At the end of its range, the outer arm of a sorting robot is caught by a pin that hangs from its underside and runs into a rubber pad. The pin sits in a reamed hole, 10 mm across and 16 deep, in the arm's aluminium casting. Below that underside is a 2 mm gap, then the inner arm with a curved slot, 11 mm wide and 15 deep, in which the pin travels without touching. The drive can press it sideways on the pad with 2.5 kN, centred 9.5 mm below the underside, and it must stand that. In a crash at full speed it has to give way before either casting breaks, and be replaceable. 600 a year are needed.

The pin is meant to be the weak link, so it is turned from S355, a mild structural steel that bends a long way before it breaks.

It is 32 mm long. Half sits in the hole, and half hangs out and ends 1 mm above the slot's floor. The shank is 9.97 mm, which slips into the 10 mm hole with room for retaining compound. That avoids pressing on the casting, and a bent pin can be warmed and drawn.

Below the hole it tapers within 1 mm to a 9 mm nose, which has 1 mm of air on each side in the slot. The taper also puts the bend outside the casting. At the top of the nose the push has a lever of 8.5 mm: 2.5 kN x 8.5 mm = 21 N m, or about 300 MPa. That is under the steel's 355 MPa yield, but not by much, so a harder blow bends the nose. Small chamfers at both ends ease fitting.

The part in CadQuery (millimetres):

```python
"""J2 stop pin, drawn upside down: z = 0 is its end in the hole, and the nose points up. Slips into the outer arm with retaining compound. Its thinner nose bends before a casting gives"""

import cadquery as cq

LEAD_IN = 0.5
PILOT_PLAY = 0.03  # off the shank's diameter, to slip into the reamed hole
J2_PIN_D, J2_PIN_NOSE, J2_PIN_L, J2_PIN_SEAT = 10, 9, 32, 16

J2_SHANK_R, J2_NOSE_R = (J2_PIN_D - PILOT_PLAY) / 2, J2_PIN_NOSE / 2
J2_PIN_PROFILE = [(0, 0), (J2_SHANK_R - LEAD_IN, 0), (J2_SHANK_R, LEAD_IN), (J2_SHANK_R, J2_PIN_SEAT), (J2_NOSE_R, J2_PIN_SEAT + 1),
                  (J2_NOSE_R, J2_PIN_L - LEAD_IN), (J2_NOSE_R - LEAD_IN, J2_PIN_L), (0, J2_PIN_L)]

pin = cq.Workplane("XZ").polyline(J2_PIN_PROFILE).close().revolve(360, (0, 0), (0, 1))

result = pin
```
